Our piercing clamp is made for jacketed wires, but some mains are bare, up to 9.5 mm in diameter. Design something that waits in the main's channel, takes a bare wire from the side and lets the clamp's teeth through. For a jacketed main the fitter pulls it out sideways with his fingers.

It lies between two facing rubber seals. From the channel's centre, with x along the wire: each seal has two cushions, from 6.2 to 13.8 mm either side of x = 0, and their troughs are about 13.1 mm apart at the middle. Between the cushions the seals are flat and 22 mm apart. End walls leave 33.4 mm of length, but in line with the channel they have openings for the wire, over 17 mm wide. The open side is at the rear, under a lip of the upper jaw that hangs to 5.5 mm above the channel's centre. Before a main is laid in or the part is pulled out, the fitter opens the bolt by 3.5 turns, which lifts this lip and the upper seal 4.4 mm off the lower one. It must not slide out endwise in transport. Expect 90 °C, sun and rain, and 200,000 pieces a year.

The teeth must go through it and it must fold as it is pulled out, so it is EPDM, pressed in a shut mould and coloured blue.

It is a split sleeve, 13.4 mm outside with a 1.5 mm wall. The seals, 13.1 mm apart, pinch it lightly and keep it in place. The bore of 10.4 mm takes the 9.5 mm wire. The slit is 3 mm wide and faces the rear; two lips 5 mm long flare from it, lead the wire in, and give the fingers something to pull.

Friction alone might not stop it sliding endwise. Two keels therefore stand out above and below, 19 mm over both, in the 22 mm between the flat parts. They are 11.6 mm long and sit between cushions 12.4 mm apart. The upper one reaches 9.5 mm above the centre, so it comes out under the rear lip only once the bolt is opened: the lip is then 5.5 + 4.4 = 9.9 mm up. Sleeve, lips and keels all run along the wire, which is also the mould's pull.

The part in FreeCAD (millimetres):

```python
"""Bare-wire insert. A split sleeve that stands in for the jacket of a bare main. Its flared lips lead the wire in, and pull it out."""

import math

import FreeCAD as App
import Part
from FreeCAD import Vector

INSERT_D, INSERT_WALL, INSERT_L, INSERT_MOUTH = 13.4, 1.5, 29.0, 3.0
FLARE_L, FLARE_ANGLE, KEEL_L, KEEL_H = 5.0, 38.0, 11.6, 19.0

bore = INSERT_D / 2 - INSERT_WALL
x0 = -INSERT_L / 2

# Directions along the upper lip and across its wall
angle = math.radians(FLARE_ANGLE)
along = Vector(0, math.cos(angle), math.sin(angle))
across = Vector(0, -math.sin(angle), math.cos(angle))

# The upper lip, from the bore round to the outside of the sleeve
root = Vector(0, bore, INSERT_MOUTH / 2)
tip = root + along * FLARE_L
height = root.dot(across) + INSERT_WALL
lip = [
    Vector(0, math.sqrt(bore**2 - (INSERT_MOUTH / 2) ** 2), INSERT_MOUTH / 2),
    root,
    tip,
    tip + across * INSERT_WALL,
    along * math.sqrt((INSERT_D / 2) ** 2 - height**2) + across * height,
]
upper = [Vector(x0, p.y, p.z) for p in lip]
lower = [Vector(x0, p.y, -p.z) for p in lip]

edges = [Part.LineSegment(a, b).toShape() for a, b in zip(upper, upper[1:])]
edges.append(Part.Arc(upper[-1], Vector(x0, -INSERT_D / 2, 0), lower[-1]).toShape())
lower.reverse()
edges += [Part.LineSegment(a, b).toShape() for a, b in zip(lower, lower[1:])]
edges.append(Part.Arc(lower[-1], Vector(x0, -bore, 0), upper[0]).toShape())
sleeve = Part.Face(Part.Wire(edges)).extrude(Vector(INSERT_L, 0, 0))

# Keels between the seals' cushions keep it from sliding out endwise
keel_z = bore + INSERT_WALL / 2
keel_h = KEEL_H / 2 - keel_z
keels = [
    Part.makeBox(KEEL_L, INSERT_WALL, keel_h, Vector(-KEEL_L / 2, -INSERT_WALL / 2, z))
    for z in (keel_z, -KEEL_H / 2)
]

result = sleeve.multiFuse(keels).removeSplitter()
Part.show(result)
```
